In a pump driven by air, this small sliding valve keeps a signal hole shut until the piston has nearly finished its stroke. Measure from the flat floor of its bore.
- The bore is 16 mm wide and 20 mm deep, with a 5 mm air hole in the middle of the floor.
- A knob, 10 mm across and 4 mm thick, on a 7 mm stem works inside the part. Its end face travels from 4 to 20 mm from the floor.
- A cap with an M12 x 1 stud, 6 mm long, closes the open end round the stem. The knob pulls on the stud's tip.
- The hole opens in the last 1 to 2 mm of the outgoing knob's travel, and then passes air.
- Air pressure is 2 to 5 bar, dry and without oil.
- A 2 mm pin must lock the part to a slot in the knob's end, 2.5 mm deep, to screw the stem in.
- Yearly need: 600.

The length follows from the timing. A 3 mm floor, 1 mm of room, the 4 mm knob, 16 mm of travel less 1.6 mm of lift, and 6 mm for the cap's stud make 28.4 mm. The hole therefore opens 1.6 mm before the end.

I turn it from PEEK, which runs dry and is strong enough for a thin threaded wall. An outside diameter of 15.85 mm leaves 0.15 mm of play in the bore. Two flats, 15 mm apart, let the signal air pass; they are narrow enough for its flow to carry the canister back to its seat.

Only a raised land, 8 mm across and 0.5 mm high, touches the floor round the hole. At 5 bar it is held by at most 50 mm² × 0.5 MPa = 25 N, which the knob must overcome. A 2 mm cross hole, 4.25 mm from the land's face, lines up with the knob's slot when the knob rests on the inner floor.

CAD program (FreeCAD, mm):

```python
"""Canister."""

import FreeCAD as App
import Part
from FreeCAD import Vector

M12, M12_PITCH = 12, 1
PLAY, EDGE = 0.3, 0.5
STROKE = 16
CAN_D, CAN_AF, CAN_FLOOR, CAN_LIFT, CAN_CHAMFER = 16, 15, 3, 1.6, 0.5
LAND_D, LAND_H = 8, 0.5
CAP_STUD = 6
SLOT, SLOT_DEPTH = 2, 2.5  # a pin through the canister lies in the knob's slot to screw the shifter in or out
KNOB_T = 4
KNOB_ROOM = 1
CAN_L = CAN_FLOOR + KNOB_ROOM + KNOB_T + STROKE - CAN_LIFT + CAP_STUD
DOWN = Vector(0, 0, -1)
RIGHT = Vector(1, 0, 0)


def core(d, pitch):
    """The tap drill."""
    return round(d - pitch, 1)


def tapped_depth(pitch, length):
    """How deep a hole is tapped for a stud of that length."""
    return length + round(1.5 * pitch + 0.1, 1)


CAN_R = (CAN_D - PLAY / 2) / 2
CANISTER = [
    (0, 0),
    (LAND_D / 2, 0),
    (LAND_D / 2, LAND_H),
    (CAN_R - CAN_CHAMFER, LAND_H),
    (CAN_R, LAND_H + CAN_CHAMFER),
    (CAN_R, CAN_L - EDGE),
    (CAN_R - EDGE, CAN_L),
    (0, CAN_L),
    (0, 0),
]
PIN_HOLE = Vector(-CAN_AF / 2, 0, CAN_FLOOR + SLOT_DEPTH / 2)

profile = Part.Face(Part.makePolygon([Vector(x, 0, z) for x, z in CANISTER]))
canister = profile.revolve(Vector(0, 0, 0), Vector(0, 0, 1), 360)

# the shift air passes along these; they are so narrow that its flow seats the canister
for x in (CAN_AF / 2, -1.5 * CAN_AF):
    canister = canister.cut(Part.makeBox(CAN_AF, 2 * CAN_AF, CAN_L, Vector(x, -CAN_AF, 0)))

top = Vector(0, 0, CAN_L)
canister = canister.cut(Part.makeCylinder(core(M12, M12_PITCH) / 2, CAN_L - CAN_FLOOR, top, DOWN))
canister = canister.cut(Part.makeCylinder(M12 / 2, tapped_depth(M12_PITCH, CAP_STUD), top, DOWN))
canister = canister.cut(Part.makeCylinder(SLOT / 2, CAN_AF, PIN_HOLE, RIGHT))

result = canister
Part.show(result)
```
